- Closes either end of a small air-driven wrist and carries one air port and one adjustable stop screw.
- Datum: y = 0 at the output shaft's axis, z = 0 in the plane of both bores.
- Housing end face: 40 mm high, from y = −20.5 to 25.5. The −y side is flat with R7 corners; the +y side is an R25 arc.
- Housing threads: M4 at y = −15, z = ±11 and at y = 13, z = ±13.5.
- Air bore: centre y = 14.5, ringed by an O-ring of 20 mm outside diameter in the housing. The M5 throttle here has 3 mm of thread.
- Stop screw: M5 at y = −12, pushed outward with up to 1,200 N and reset by hand now and then. This bore has no pressure.
- Air: 10 bar, proof 15 bar. Oily dust, 5 to 50 °C.
- Needed: 6,000 a year, for left and right ends alike.

At 6,000 a year a blanking die pays, so the plate is flat DC01 strip, pierced, blanked, tapped and nickel plated. The seal's groove is in the housing, so this face needs no machining.

Thickness is 3 mm: the throttle's whole thread then finds metal. The stop thread has about 35 mm² in shear, so 1,200 N makes 34 MPa. Steel bears repeated setting better than aluminium would. Bending at that load is still to be tested.

The outline and all six holes are symmetric about the bores' plane. Turned over, the same piece fits the other end, so there is one die and one stock item. The M4 holes are 4.5 mm, and the edges are rounded by 0.4 mm.

CAD program (build123d, mm):

```python
"""End plate. Outer face on z = 0; x is the brief's y and y is the brief's z, so the bore axes lie on y = 0. It is symmetric about them, so that one piece serves both ends."""

from build123d import *

BODY_H = 63
CASE_H = 40
CASE_W = 46
NEAR_Y = -20.5
NEAR_R = 7
BULGE_R = 25
BULGE_BLEND = 2.5
BORE_Z = BODY_H - CASE_H / 2
AIR_Y = 14.5
STOP_Y = -12
M5 = (5, 0.8)  # also the air ports: a push-in fitting or exhaust throttle has about 3 of thread beyond its gasket, which the plate takes whole
PLATE_T = 3
PLATE_EDGE = 0.4
PLATE_HOLE = 4.5
NEAR_SCREWS = (-15, 22)  # y, and how far apart
FAR_SCREWS = (13, 27)
SCREW_SPOTS = [(y, BORE_Z + side * apart / 2) for y, apart in (NEAR_SCREWS, FAR_SCREWS) for side in (1, -1)]
PLATE_SPOTS = [(y, z - BORE_Z) for y, z in SCREW_SPOTS]


def case_outline(square_below=False):
    """Flat near side, flat top and bottom, and one arc round the air bore; sketch x is the brief's y, sketch y the brief's z plus BORE_Z."""
    with BuildSketch() as outline:
        with Locations((NEAR_Y + CASE_W - BULGE_R, BORE_Z)):
            Circle(BULGE_R)
            Rectangle(CASE_W, CASE_H, align=(Align.MAX, Align.CENTER))
        with Locations((NEAR_Y, BORE_Z)):
            Rectangle(2 * CASE_W, CASE_H, align=(Align.MIN, Align.CENTER), mode=Mode.INTERSECT)
        for z in (BODY_H,) if square_below else (BODY_H, BODY_H - CASE_H):
            for end, radius in ((0, NEAR_R), (-1, BULGE_BLEND)):
                fillet(outline.vertices().filter_by_position(Axis.Y, z - 0.01, z + 0.01).sort_by(Axis.X)[end], radius)
    return outline.sketch


outline = case_outline()
with BuildPart() as plate:
    with BuildSketch():
        with Locations((0, -BORE_Z)):
            add(outline)
    extrude(amount=PLATE_T)
    fillet(plate.edges().filter_by(Plane.XY), PLATE_EDGE)
    with Locations(*PLATE_SPOTS):
        Hole(PLATE_HOLE / 2)
    with Locations((AIR_Y, 0), (STOP_Y, 0)):  # air port and stop thread, M5 x 0.8
        Hole(M5[0] / 2)

result = plate.part
```
